Lower half of a sensor head that rides on a throwing wheel's axle. Datum: the axle's middle, y rearward, z up.

- Wheel: 100 mm across, 54 wide, round the datum.
- Hinge ears below: at x ±39.5, y ±22, under z 42; and at x ±42.5, y 256 and 276, under z 51 to 53.
- Tray: at (±60, 124) and (±60, 216), z 62. Camera bar: at (±12, 5), z 70.5.
- Camera barrels: 26 mm across and 14 long, at x ±72, z 59, facing forward from their seat at y −3; their 19 mm necks enter the head.
- Upper half: meets it at z 76, rising from y 135 to z 95 at y 300; threads at (±105, −5), (±108, 100), (±92, 286).
- Filtered air: 40 mm square, in at y 73.5 and out at y 236, under a 40 mm fan on the tray. Speaker: 28 mm, y 121. Microphones: 6 mm, (±30, 84).
- Cable holes: 12 mm at (−59, 33) and (−76, 33), 13 mm at (−22, 274).
- Each pass jerks the ears with about 200 N.
- IP54; 2,000 a year.

So many seats in one shell call for a moulding. ASA stands sun and rain, and paint finishes it. The wall is 1.2 mm; ribs give the strength.

The wheel reaches 8 mm above the floor, so an arch of 53 mm radius leaves it 3 mm of room.

The ears' jerk would bend a thin floor. Each front ear's thick pads stand between two ribs that rise to z 61.5, 19.5 mm deep and just under the tray. Further ribs tie the rear pads to the end wall.

Posts carry tray and camera bar, and frames hold the filters. The fan's frame reaches up to the tray, so that warm air can't turn back inside.

At the seam's front and rear, a tongue 1.2 mm thick and 2 mm high places the upper half, and a shoulder all round takes a foam cord. Six screws enter from below through deep wells, which keeps their heads out of the rain.

The model, in CadQuery:

```python
"""Head tub."""

import math
import cadquery as cq

Z = cq.Vector(0, 0, 1)
SIDES = (1, -1)


def polar(r, angle):
    return r * math.cos(math.radians(angle)), r * math.sin(math.radians(angle))


def circle_of(r, count, start=0):
    return [polar(r, start + 360 * k / count) for k in range(count)]


def both(points):
    """The points on the right side, then their twins on the left."""
    return [(s * p[0], *p[1:]) for s in SIDES for p in points]


def sided(points, s):
    return [(s * p[0], *p[1:]) for p in points]


def whole(half):
    """A symmetric outline from its right half."""
    return [*half, *((-p[0], *p[1:]) for p in reversed(half))]


CLEAR = {2.5: 2.9, 3: 3.4, 4: 4.5, 5: 5.5, 6: 6.6}
INSERT_L = {3: 4, 4: 6, 5: 7}
PILOT = 2.3  # for 2.9 thread-forming screws
WALL = 1.2
DRAFT = 1
RIB_DRAFT = 0.6
RIB_T = 0.9
EASE = 0.5
PEG_PLAY = 0.2
EAR_X = 35.5
EAR_T = 8
EAR_SCREWS = (-22, 22)
HEAD_FLOOR = 42
HEAD_SPLIT = 76
HEAD_RIM = 131
HEAD_HALF = 117
HEAD_END = 300
SEAM = [(0, -73.5, HEAD_SPLIT), (35.5, -73.5, HEAD_SPLIT), (82, -14, HEAD_SPLIT), (HEAD_HALF, 135, HEAD_SPLIT), (105, HEAD_END, 95), (0, HEAD_END, 95)]  # where tub and upper half meet
SEAM_SLOPE = (SEAM[4][2] - HEAD_SPLIT) / (HEAD_END - SEAM[3][1])
CHIN_Z, CHIN_SIDE = 35, [(19, 0, 35), (19, 10, 35), (36, 0, 44)]
TUB_FACETS = [[(0, -73.5, 66), (10, -73.5, 66), (0, -54, CHIN_Z)], [(24, -73.5, 66), (42, -65, 70), (17, -54, CHIN_Z)], [(35.5, -73.5, 74), (82, -14, 73), (29, -52, 42)], [(117, 0, 72), (117, 100, 72), (84, 0, 42)],
              [(117, 135, 68), (105, 300, 91), (68, 282, 54)], [(0, 300, 91), (10, 300, 91), (0, 288, 54)], [(0, 160, 42), (10, 160, 42), (0, 288, 54)]]
FLOOR_SLOPE = 12 / 128
LEDGE_PLAN = [(0, -14), (120, -14), (134, -4), (134, 38), SEAM[3][:2], (0, SEAM[3][1])]
LEDGE_FACETS = [[(134, 0, 55), (134, 30, 55), (84, 0, 43)], [(134, 38, 55), (117, 135, 68), (84, 135, 44)], [(120, -14, 54), (96, -14, 54), (84, -6, 42)]]
BELLY_FLOOR, BELLY_FACETS = 34, [[(78, 0, 42), (78, 10, 42), (66, 0, 34)], [(0, 41, 42), (10, 41, 42), (0, 50, 34)], [(0, 158, 42), (10, 158, 42), (0, 139, 34)]]
BARREL_AT = (72, 59)
BARREL_Y = -3
BARREL_NECK = (19, 6)
SCALLOP = cq.Plane((0, BARREL_Y, BARREL_AT[1]), (1, 0, 0), (0, *polar(1, 180 + DRAFT)))  # behind the barrels: across, up, forward
SCALLOP_SIDE = [(-26, -17), (-22, 3), (-10, 13.6), (10, 13.6), (22, 3), (26, -17)]
CAMERA_BAR_Z = 70.5
CAMERA_BAR_SCREWS = both([(12, 5)])
ARCH_R, ARCH_HALF, EAR_PAD = 53, 30, 45
NECK_EAR_X, NECK_SCREWS, NECK_PAD = (38, 47), (256, 276), 56
EAR_RIB_TOP = 61.5
EAR_RIBS = [(44.8, [(-45, 50), (0, EAR_RIB_TOP), (52, EAR_RIB_TOP), (124, 38)]), (34.2, [(-28, 46), (12, EAR_RIB_TOP), (52, EAR_RIB_TOP), (124, 36)])]
TUB_RIBS = [(37.2, 217.5, 296, 58.5), (47.8, 217.5, 296, 61), (37.2, 264, 296, 69), (47.8, 264, 296, 69)]
CROSS_RIBS = [(42, 54), (217.5, 58)]  # y, top
TONGUE = (1.6, 2.8, 2)
GASKET_GAP = 0.8
LID_SCREWS = both([(105, -5), (108, 100), (92, 286)])
LID_BOSS = (7.4, 7)
TRAY_Z = 62
TRAY_Y = (45, 259)
TRAY_SCREWS = both([(60, 124), (60, 216)])
FAN_AT = (0, 236)
FAN = (40, 10)
SPEAKER_AT, SPEAKER, MICS, MIC = (0, 121), (28, 6), both([(30, 84)]), (6, 3)
TRUNK_HOLE, TRUNK_GROMMET = (-22, 274), (8.6, 13, 16)  # bore, hole, flange
MOTOR_SOCKETS = [(-59, 33), (-76, 33)]
SOCKET_D = 12
AIR_IN, FILTER, AIR_SLOTS = (0, 73.5), (40.6, 40.6, 3), (6, 4, 6)  # slots: count, width, pitch


def prism(points, start, end):
    """An outline in y and z, from one x to another."""
    return cq.Workplane("YZ").workplane(offset=start).polyline(points).close().extrude(end - start)


def block(x0, x1, y0, y1, z0, z1):
    return cq.Workplane(origin=(x0, y0, z0)).box(x1 - x0, y1 - y0, z1 - z0, centered=False)


def rods(points, d, start, end, plane="XY"):
    """Cylinders square to the plane, from one height over it to another."""
    return cq.Workplane(plane).workplane(offset=start).pushPoints(points).circle(d / 2).extrude(end - start)


def faceted(box, facets, inside, wall=0, twin=True, radius=0):
    """A block trimmed by plane facets (three points each, on both sides if twin), all moved in by wall."""
    solid = block(*(v + wall * (-1) ** k for k, v in enumerate(box)))
    for corners in facets:
        for s in SIDES if twin else (1,):
            face = facet(sided(corners, s), inside)
            if s > 0 or abs(face.zDir.x) > 1e-6:
                solid = solid.cut(cq.Workplane(face).workplane(offset=-wall).rect(2000, 2000).extrude(1000))
    if radius:
        solid = solid.edges().fillet(radius)
    return solid


def facet(corners, inside):
    """The plane through three points, facing away from a fourth."""
    a, b, c = (cq.Vector(*p) for p in corners)
    out = (b - a).cross(c - a).normalized()
    return cq.Plane(a, normal=out * math.copysign(1, out.dot(a - cq.Vector(*inside))))


def lean(height, angle=RIB_DRAFT):
    """How far a drafted wall moves in over this height."""
    return abs(height) * math.tan(math.radians(angle))


def inward(a, b):
    """Square to a side of a half plan, into the head."""
    return cq.Vector(a[1] - b[1], b[0] - a[0], 0).normalized()


def walls(plan, angle, way, rim=0):
    """Facets that rise (way 1) or fall (way -1) from the sides of a half plan, moved in by rim, each leaning in by the angle."""
    facets = []
    for a, b in zip(plan, plan[1:]):
        into = inward(a, b)
        start, end = (cq.Vector(*p) + into * rim for p in (a, b))
        facets.append([p.toTuple() for p in (start, end, start + Z * way + into * lean(1, angle))])
    return facets


def posts(points, d, root, tip):
    """Moulded bosses or cores: d across at the tip, with draft toward the root."""
    way = cq.Vector(0, 0, math.copysign(1, tip - root))
    cone = cq.Solid.makeCone(d / 2 + lean(tip - root), d / 2, abs(tip - root), cq.Vector(0, 0, 0), way)
    return cq.Workplane(origin=(0, 0, root)).pushPoints(points).eachpoint(lambda at: cone.moved(at), True)


def blade(at, size, root, tip):
    """A moulded rib or a square core: this size at the tip, with draft toward the root."""
    return (
        cq.Workplane(origin=(*at, root))
        .rect(*(v + 2 * lean(tip - root) for v in size))
        .workplane(offset=tip - root)
        .rect(*size)
        .loft(ruled=True)
    )


def rib(a, b, root, tip, thick=RIB_T):
    """A moulded rib along x or y from one point to another: this thick at the tip."""
    size = [thick if p == q else abs(q - p) - 2 * lean(tip - root) for p, q in zip(a, b)]
    return blade(((a[0] + b[0]) / 2, (a[1] + b[1]) / 2), size, root, tip)


def shifted(points, by):
    return [(p[0] + by[0], p[1] + by[1], *p[2:]) for p in points]


EAR_BOLTS = both([(EAR_X + EAR_T / 2, a) for a in EAR_SCREWS])
NECK_BOLTS = both([(sum(NECK_EAR_X) / 2, a) for a in NECK_SCREWS])


def floor_at(y):
    return HEAD_FLOOR + (y - TUB_FACETS[-1][0][1]) * FLOOR_SLOPE


SEAM_PLAN = whole([p[:2] for p in (*SEAM[1:3], *LEDGE_PLAN[1:4], *SEAM[3:5])])
LID_SEAT = LID_BOSS[1] + 2.5  # the screws' heads, under the seam


def seam_at(y):
    return HEAD_SPLIT + max(0, y - SEAM[3][1]) * SEAM_SLOPE


def below_seam(lift=0):
    return prism([(-150, -20), (380, -20), *((y, seam_at(y) + lift) for y in (380, SEAM[3][1], -150))], -200, 200)


def seam_strip(outer, inner, low, high):
    """A band round the head, between two insets from its outline and two heights over the seam."""
    outside, inside = (
        cq.Workplane().polyline(SEAM_PLAN).close().offset2D(-by, "intersection").extrude(HEAD_RIM)
        for by in (outer, inner)
    )
    return outside.cut(inside).intersect(below_seam(high)).cut(below_seam(low))


def tub_body(wall):
    """The head as high as its tongue; with a wall, the room inside, which leaves a thicker rim."""
    ledge, rim = [(*p, HEAD_SPLIT) for p in LEDGE_PLAN], TONGUE[1] - wall if wall else 0
    ease = EASE * wall
    solid = (
        faceted((-150, 150, -90, 310, HEAD_FLOOR, HEAD_RIM), walls(SEAM, DRAFT, -1, rim) + TUB_FACETS, (0, 100, 70), wall, radius=ease)
        .union(faceted((-50, 50, -90, -20, CHIN_Z, 60), [*TUB_FACETS[:3], CHIN_SIDE], (0, -40, 55), wall, radius=ease))
        .union(faceted((-150, 150, -90, 310, HEAD_FLOOR, HEAD_SPLIT + 9), walls(ledge, DRAFT, -1) + LEDGE_FACETS, (0, 40, 60), wall, radius=ease))
        .union(faceted((-90, 90, 20, 190, BELLY_FLOOR, HEAD_FLOOR + 2 * wall + (1.5 if wall else 0.5)), BELLY_FACETS, (0, 100, 41), wall, radius=ease))
    )
    for s in SIDES:
        corners = [(s * BARREL_AT[0] + x, BARREL_Y, BARREL_AT[1] + z) for x, z in SCALLOP_SIDE]
        facets = [[a, b, (a[0], -90, a[2])] for a, b in zip(corners, corners[1:])]
        facets.append([SCALLOP.toWorldCoords(p).toTuple() for p in ((0, 0, 0), (1, 0, 0), (0, 1, 0))])
        solid = solid.cut(faceted((-150, 150, -90, 10, 20, 90), facets, (s * BARREL_AT[0], -20, BARREL_AT[1]), -wall, twin=False))
    return solid.cut(arch(wall)).intersect(below_seam(TONGUE[2]))


def arch(wall):
    return (
        cq.Workplane()
        .polyline([(-ARCH_HALF - wall - 9, 0), (ARCH_HALF + wall + 9, 0), (ARCH_HALF + wall - 1, ARCH_R + wall), (1 - ARCH_HALF - wall, ARCH_R + wall)])
        .close()
        .revolve(360, (0, 0, 0), (1, 0, 0))
    )


outer, floor = tub_body(0), BELLY_FLOOR + WALL

# ribs, bosses and seats
ribs = cq.Workplane()
for x, edge in both(EAR_RIBS):
    (front, _), (back, _) = edge[0], edge[-1]
    ribs = ribs.union(
        rib((x, front), (x, back), BELLY_FLOOR, EAR_RIB_TOP, thick=WALL)
        .intersect(prism([(front - 1, 0), *edge, (back + 1, 0)], -HEAD_HALF, HEAD_HALF))
    )
for x, y in LID_SCREWS[::3]:  # a web from each front boss to the scallop's wall
    ribs = ribs.union(rib((x, y), (math.copysign(BARREL_AT[0] + SCALLOP_SIDE[3][0], x), y), BELLY_FLOOR, HEAD_SPLIT - LID_BOSS[1] - 1))
for x, front, back, top in both(TUB_RIBS):
    ribs = ribs.union(blade((x, (front + back) / 2), (RIB_T, back - front), BELLY_FLOOR, top))
for y, top in CROSS_RIBS:
    ribs = ribs.union(blade((0, y), (2 * HEAD_HALF, RIB_T), BELLY_FLOOR, top))
for at, foot, top in ((AIR_IN, BELLY_FLOOR, floor + FILTER[2] + 1), (FAN_AT, floor_at(FAN_AT[1] - FAN[0] / 2) - 1, TRAY_Z)):
    # a frame for each filter; the fan's reaches the tray, so that no air turns back
    ribs = ribs.union(blade(at, (FAN[0] + 2 * WALL,) * 2, foot, top)).cut(blade(at, (FAN[0],) * 2, top, foot))
ribs = (
    ribs.union(posts(TRAY_SCREWS, 6, BELLY_FLOOR, TRAY_Z))
    .union(posts(both([(EAR_RIBS[0][0], TRAY_Y[0] + 4)]), 3, BELLY_FLOOR, TRAY_Z))
    .union(posts(EAR_BOLTS, 12, HEAD_FLOOR, EAR_PAD))
    .union(posts(NECK_BOLTS, 11, HEAD_FLOOR, NECK_PAD))
    .union(posts(MICS, MIC[0] + 2.2, BELLY_FLOOR, floor + 2.5))
    .union(posts([SPEAKER_AT], SPEAKER[0] + 2.4, BELLY_FLOOR, floor + 2.5))
    .union(posts(CAMERA_BAR_SCREWS, 7, HEAD_FLOOR, CAMERA_BAR_Z))
)
for at in LID_SCREWS:
    ribs = ribs.union(posts([at], 8.6, BELLY_FLOOR, seam_at(at[1]) - LID_BOSS[1]))

part = (
    outer.cut(tub_body(WALL))
    .union(ribs.intersect(outer))
    .cut(seam_strip(-1, TONGUE[0], -GASKET_GAP, TONGUE[2] + 1))  # the gasket's shoulder; the tongue inside it places the upper half
    .cut(block(-150, 150, LEDGE_PLAN[0][1] - 3, SEAM[3][1] + 3, HEAD_SPLIT - GASKET_GAP / 2, HEAD_RIM))
)
for at in LID_SCREWS:
    part = part.cut(posts([at], 6.2, BELLY_FLOOR, seam_at(at[1]) - LID_SEAT))
part = (
    part.cut(rods(LID_SCREWS, CLEAR[3], BELLY_FLOOR, HEAD_RIM))
    .cut(posts(TRAY_SCREWS, PILOT - 0.2, TRAY_Z, TRAY_Z - 10))
    .cut(posts(TRAY_SCREWS, 3.6, BELLY_FLOOR - 1, TRAY_Z - 11.5))
    .cut(rods(EAR_BOLTS + NECK_BOLTS, CLEAR[4], HEAD_FLOOR, NECK_PAD))
    .cut(rods(CAMERA_BAR_SCREWS, 3 + 1, CAMERA_BAR_Z, CAMERA_BAR_Z - INSERT_L[3] - 3))
    .cut(posts(CAMERA_BAR_SCREWS, 3.6, CAMERA_BAR_Z, ARCH_R + WALL))
    .cut(rods(MICS, MIC[0] + 0.2, floor, floor + 3))
    .cut(rods([SPEAKER_AT], SPEAKER[0] + 0.3, floor, floor + 3))
    .cut(rods(MICS + shifted([*circle_of(5, 6), *circle_of(10, 10)], SPEAKER_AT), 2, BELLY_FLOOR, floor))
)
count, width, pitch = AIR_SLOTS
for x, y in (AIR_IN, FAN_AT):  # air in at the belly and out under the fan
    part = part.cut(cq.Workplane(origin=(x, y, HEAD_FLOOR)).rarray(1, pitch, 1, count).box(FAN[0] - 6, width, 30))
part = (
    part.cut(rods([TRUNK_HOLE], TRUNK_GROMMET[1], HEAD_FLOOR, TRAY_Z))
    .cut(rods(MOTOR_SOCKETS, SOCKET_D + PEG_PLAY, BELLY_FLOOR, HEAD_FLOOR + WALL))
    .cut(rods(both([BARREL_AT]), BARREL_NECK[0] + 0.3, 4 - BARREL_Y, -4 - BARREL_Y, "XZ"))
)

result = part
```
